This is the fixed back of a router's vertical slide, bolted to a gantry carriage behind its lowest 190 mm: M6 from the front at heights 32, 72 and 112, 30 either side of centre, or M5 from behind at 64, 99, 134 and 169, 47.5 either side. There are more M5 gantry holes: from the front at 78, 89, 168 and 179, 15 either side; from behind at 45 and 105, 50 either side, at 30, 60.5, 91 and 121.5, 67 either side, at 7, 35 either side, and at 160 and 176, 65 to the left as seen from the front. In mm from foot, centre and gantry face, it carries two rails 23 wide and 400 long, 55.5 either side, 17.5 out, with M6 every 60 from height 25; a 60 wide support at heights 2 to 22 (M6 at 12); and a 60 wide motor bracket from 353 to the top edge at 432 (M5 at 361.5, 374.5, 405.5), both 9.5 out with screws 23 either side. A nut housing, 50 wide with 11 × 45° rear bevels, runs 14.5 out, is greased from behind and stops with its underside at 65.5 under 3.5 kN from a stalled motor, or 7 kN from a hit at rapid speed; 150 a year, kept light.

Everything that must line up sits on the front, so I mill 6061-T6 from 1 in plate and cut all seats and their holes in one set-up. The plate finishes 21.5 mm thick at most.

- **Rails:** each lies against a 4 mm ledge, which sets it straight.
- **Housing:** it runs in a channel 55 mm wide, whose floor at 13.5 mm leaves 1 mm under it. The channel's solid end is the stop: about 200 mm², so 18 MPa at 3.5 kN and 35 MPa at 7 kN.
- **Support and bracket:** each seat has one locating wall and 0.4 mm of play at the other side.
- **Gantry screws:** the heads of the M6 and of the M5 from the front are sunk below the channel's floor, out of the housing's way. The M5 threads are blind, so they don't break through under the rails.
- **Openings:** eight triangles between 7.5 mm diagonal ribs let a grease gun through from behind and take out about 0.3 kg.

The channel's inside corners are 6.5 mm, for a 12 mm cutter. The plate is anodised.

The model, in FreeCAD:

```python
"""Back plate, drawn lying down: X is the height from the foot, Y runs from the centre to the left as seen from the front, Z out from the gantry face."""

import math
import FreeCAD as App
import Part
from FreeCAD import Vector

SIDES = (-1, 1)
PITCH = {3: 0.5, 4: 0.7, 5: 0.8, 6: 1, 8: 1.25}
CLEAR = {3: 3.4, 5: 5.5, 6: 6.6}
CBORE = {3: 6, 5: 10, 6: 11}
CORE = {3: 2.5, 4: 3.3, 5: 4.2, 6: 5, 8: 6.8}
DRILL_POINT = 118
EDGE = 0.5  # chamfer on plate edges and lead-in of bores
LEAD_IN = 1  # of the back plate's seats and channel
CORNER = 6.5  # inside corners, for a 12 mm cutter
STROKE = 229
RAIL_W = 23
RAIL_Y = 55.5
RAIL_FIRST_HOLE, RAIL_PITCH, RAIL_SCREWS = 25, 60, 7
PLATE_L, PLATE_W, WEB = 432, 146, 10.5
PLATE_SHOULDER, PLATE_TOP_W = 410, 64
PLATE_TOP_CHAMFER, PLATE_FOOT_CHAMFER = 6, 4
PAD_H, PAD_INSET = 17.5, 2
LEDGE_H = 4  # the shoulder that each rail is set against
CHANNEL_W, CHANNEL_H = 55, 13.5
SEAT_H, SEAT_PLAY = 9.5, 0.4
SEAT_RELIEF_D, SEAT_RELIEF_IN = 10, 3  # room for the support's corners
WINDOW_AT, WINDOW_L, WINDOW_W, WINDOW_R = 405, 46, 32, 7
FIELDS_AT, FIELD, FIELD_RIB = (231, 314.5), 77, 7.5
GANTRY_THREAD, GANTRY_SINK = 12, 6.5  # depths of the gantry holes' threads, and of their counterbores below the channel's floor
GANTRY_TAPPED = [
    *[(64 + 35 * k, s * 47.5) for k in range(4) for s in SIDES],
    *[(45 + 60 * k, s * 50) for k in range(2) for s in SIDES],
    *[(30 + 30.5 * k, s * 67) for k in range(4) for s in SIDES],
    *[(7, s * 35) for s in SIDES],
    (160, 65), (176, 65),
]
GANTRY_M5 = [(x + k * 11, s * 15) for x in (78, 168) for k in range(2) for s in SIDES]
GANTRY_M6 = [(32 + 40 * k, s * 30) for k in range(3) for s in SIDES]
SUPPORT_W = 60
SUPPORT_Y = 23
SUPPORT_AT = 12
SUPPORT_L = 20
BRACKET_AT = 353
BLOCK_SCREWS_AT = (8.5, 21.5)
WALL_SCREW_AT = 52.5
COVER_T = 4.5
COVER_GAP = 0.5  # between the motor bracket and the bearing cover below it
NUT_FLANGE_T = 10
NUT_HEAD_H = 3.5
HOUSING_L = 40
CARRIAGE_AT = 221.5
RAIL_HOLES = [(RAIL_FIRST_HOLE + k * RAIL_PITCH, s * RAIL_Y) for s in SIDES for k in range(RAIL_SCREWS)]
LEDGE_Y = RAIL_Y - RAIL_W / 2
LEDGE_TOP = PAD_H + LEDGE_H
SEAT_Y = (-SUPPORT_W / 2 - SEAT_PLAY, SUPPORT_W / 2)
SEAT_END = SUPPORT_AT + SUPPORT_L / 2
SEAT_RELIEFS = [(SEAT_END - SEAT_RELIEF_IN, y - s * SEAT_RELIEF_IN) for s, y in zip(SIDES, SEAT_Y)]
BRACKET_SCREWS = [(x, s * SUPPORT_Y) for x in (*BLOCK_SCREWS_AT, WALL_SCREW_AT) for s in SIDES]
SHOULDER_Z = BRACKET_AT - COVER_GAP - COVER_T
NUT_Z = CARRIAGE_AT + HOUSING_L / 2
RISE = SHOULDER_Z - (NUT_Z + NUT_FLANGE_T + NUT_HEAD_H)  # until the nut's screws meet the bearing cover
DROP = STROKE - RISE
STOP_AT = CARRIAGE_AT - DROP - HOUSING_L / 2  # where the nut housing meets the channel's end


def both_sides(half):
    """An outline from its half on the -Y side."""
    return [*half, *[(x, -y, *r) for x, y, *r in reversed(half)]]


def oblong(x0, x1, y0, y1, radius=0):
    return [(x0, y0, radius), (x1, y0, radius), (x1, y1, radius), (x0, y1, radius)]


def turned(corners, angle, x0=0):
    c, s = math.cos(math.radians(angle)), math.sin(math.radians(angle))
    return [(x0 + c * x - s * y, s * x + c * y, *r) for x, y, *r in corners]


def plate_outline():
    y, top = PLATE_W / 2, PLATE_TOP_W / 2
    return both_sides([
        (0, -y + PLATE_FOOT_CHAMFER), (PLATE_FOOT_CHAMFER, -y),
        (PLATE_SHOULDER - PLATE_TOP_CHAMFER, -y), (PLATE_SHOULDER, -y + PLATE_TOP_CHAMFER),
        (PLATE_SHOULDER, -top - (PLATE_L - PLATE_SHOULDER), CORNER), (PLATE_L, -top),
    ])


def pad_outline():
    """The raised field that carries the rails: it follows the plate's edge."""
    y, x0, x1 = PLATE_W / 2 - PAD_INSET, PAD_INSET, PLATE_SHOULDER - PAD_INSET
    foot, top = PLATE_FOOT_CHAMFER - 1, PLATE_TOP_CHAMFER - 1
    return both_sides([(x0, -y + foot), (x0 + foot, -y), (x1 - top, -y), (x1, -y + top)])


def plate_windows():
    """The window behind the motor's coupling, in the bracket's seat, and the four triangles of each braced field."""
    apex, half = FIELD_RIB / math.sqrt(2), FIELD / 2
    triangle = [(apex, 0, WINDOW_R), (half, apex - half, WINDOW_R), (half, half - apex, WINDOW_R)]
    window = oblong(WINDOW_AT - WINDOW_L / 2, WINDOW_AT + WINDOW_L / 2, -WINDOW_W / 2, WINDOW_W / 2, WINDOW_R)
    return [window, *[turned(triangle, a, x) for x in FIELDS_AT for a in range(0, 360, 90)]]


def channel_outline():
    return oblong(STOP_AT, PLATE_L + 2 * CORNER, -CHANNEL_W / 2, CHANNEL_W / 2, CORNER)


def support_seat():
    """The support slides in from the plate's foot, through a flared mouth."""
    (y0, y1), throat, flare = SEAT_Y, PAD_INSET + LEAD_IN, 2 * CORNER
    return [(throat - flare, y0 - flare), (throat, y0), (SEAT_END, y0, CORNER), (SEAT_END, y1, CORNER), (throat, y1), (throat - flare, y1 + flare)]


def bracket_seat():
    return oblong(BRACKET_AT - CORNER, PLATE_L + 2 * CORNER, *SEAT_Y, CORNER)


def face_of(corners):
    """The face of an outline, with its corners rounded."""
    points = [Vector(c[0], c[1], 0) for c in corners]
    bends = []
    for i, (x, y, *radius) in enumerate(corners):
        corner = points[i]
        if radius and radius[0]:
            r = radius[0]
            back = (points[i - 1] - corner).normalize()
            ahead = (points[(i + 1) % len(points)] - corner).normalize()
            half = back.getAngle(ahead) / 2
            reach = r / math.tan(half)
            middle = corner + (back + ahead).normalize() * (r / math.sin(half) - r)
            bends.append((corner + back * reach, middle, corner + ahead * reach))
        else:
            bends.append((corner,))
    edges = []
    for i, bend in enumerate(bends):
        edges.append(Part.LineSegment(bends[i - 1][-1], bend[0]).toShape())
        if len(bend) == 3:
            edges.append(Part.Arc(*bend).toShape())
    return Part.Face(Part.Wire(edges))


def raised(face, z0, z1):
    """A face of the XY plane, extruded from z0 to z1."""
    return face.translated(Vector(0, 0, z0)).extrude(Vector(0, 0, z1 - z0))


def lead_in(pocket):
    """What flares a pocket's rim at the top of the ledges."""
    z = LEDGE_TOP - LEAD_IN
    rim = raised(pocket.makeOffset2D(LEAD_IN), z, z + 2 * LEAD_IN)
    return rim.makeChamfer(LEAD_IN, [e for e in rim.Edges if e.BoundBox.ZMax < z + LEAD_IN / 2])


def core_depth(d, thread):
    """A blind hole is drilled three pitches past its thread."""
    return thread + 3 * PITCH[d]


def blind_thread(d, thread):
    """What drill and tap take out of a blind hole, from z = 0 downward."""
    r, deep = CORE[d] / 2, core_depth(d, thread)
    tip = deep + r / math.tan(math.radians(DRILL_POINT / 2))
    profile = [(0, 0), (0, -tip), (r, -deep), (r, -thread), (d / 2, -thread), (d / 2, 0), (0, 0)]
    face = Part.Face(Part.makePolygon([Vector(x, 0, z) for x, z in profile]))
    return face.revolve(Vector(0, 0, 0), Vector(0, 0, 1), 360)


outline, windows = face_of(plate_outline()), [face_of(w) for w in plate_windows()]
pad, channel = face_of(pad_outline()), face_of(channel_outline())
lower_seat, upper_seat = face_of(support_seat()), face_of(bracket_seat())
gantry_hole = blind_thread(5, GANTRY_THREAD)

plate = raised(outline, 0, WEB).fuse(raised(pad, WEB, LEDGE_TOP)).removeSplitter()
plate = plate.cut([raised(w, 0, LEDGE_TOP) for w in windows])
plate = plate.makeChamfer(EDGE, [e for e in plate.Edges if e.BoundBox.ZMax < EDGE / 2])

# rail seats, each with a ledge on its inner side
plate = plate.cut([
    Part.makeBox(PLATE_L, PLATE_W / 2, LEDGE_H, Vector(0, y, PAD_H))
    for y in (-LEDGE_Y - PLATE_W / 2, LEDGE_Y)
])
plate = plate.cut(raised(channel, CHANNEL_H, LEDGE_TOP))
plate = plate.cut([
    raised(lower_seat, SEAT_H, LEDGE_TOP),
    raised(upper_seat, SEAT_H, LEDGE_TOP),
    *[Part.makeCylinder(SEAT_RELIEF_D / 2, LEDGE_TOP - SEAT_H, Vector(x, y, SEAT_H)) for x, y in SEAT_RELIEFS],
]).removeSplitter()
for pocket in (channel, upper_seat):  # lead-ins for nut housing and bracket
    plate = plate.cut(lead_in(pocket))

holes = []
for x, y in [*RAIL_HOLES, *[(SUPPORT_AT, s * SUPPORT_Y) for s in SIDES]]:  # M6 through
    holes.append(Part.makeCylinder(6 / 2, LEDGE_TOP, Vector(x, y, 0)))
for x, y in BRACKET_SCREWS:  # M5 through
    holes.append(Part.makeCylinder(5 / 2, LEDGE_TOP, Vector(BRACKET_AT + x, y, 0)))
plate = plate.cut(holes)

for d, spots in ((5, GANTRY_M5), (6, GANTRY_M6)):  # heads sunk below the nut housing's path
    floor = CHANNEL_H - GANTRY_SINK
    plate = plate.cut([Part.makeCylinder(CBORE[d] / 2, LEDGE_TOP - floor, Vector(x, y, floor)) for x, y in spots])
    plate = plate.cut([Part.makeCylinder(CLEAR[d] / 2, LEDGE_TOP, Vector(x, y, 0)) for x, y in spots])

# M5, from the gantry face
upward = gantry_hole.rotated(Vector(0, 0, 0), Vector(1, 0, 0), 180)
plate = plate.cut([upward.translated(Vector(x, y, 0)) for x, y in GANTRY_TAPPED])

result = plate.removeSplitter()
Part.show(result)
```
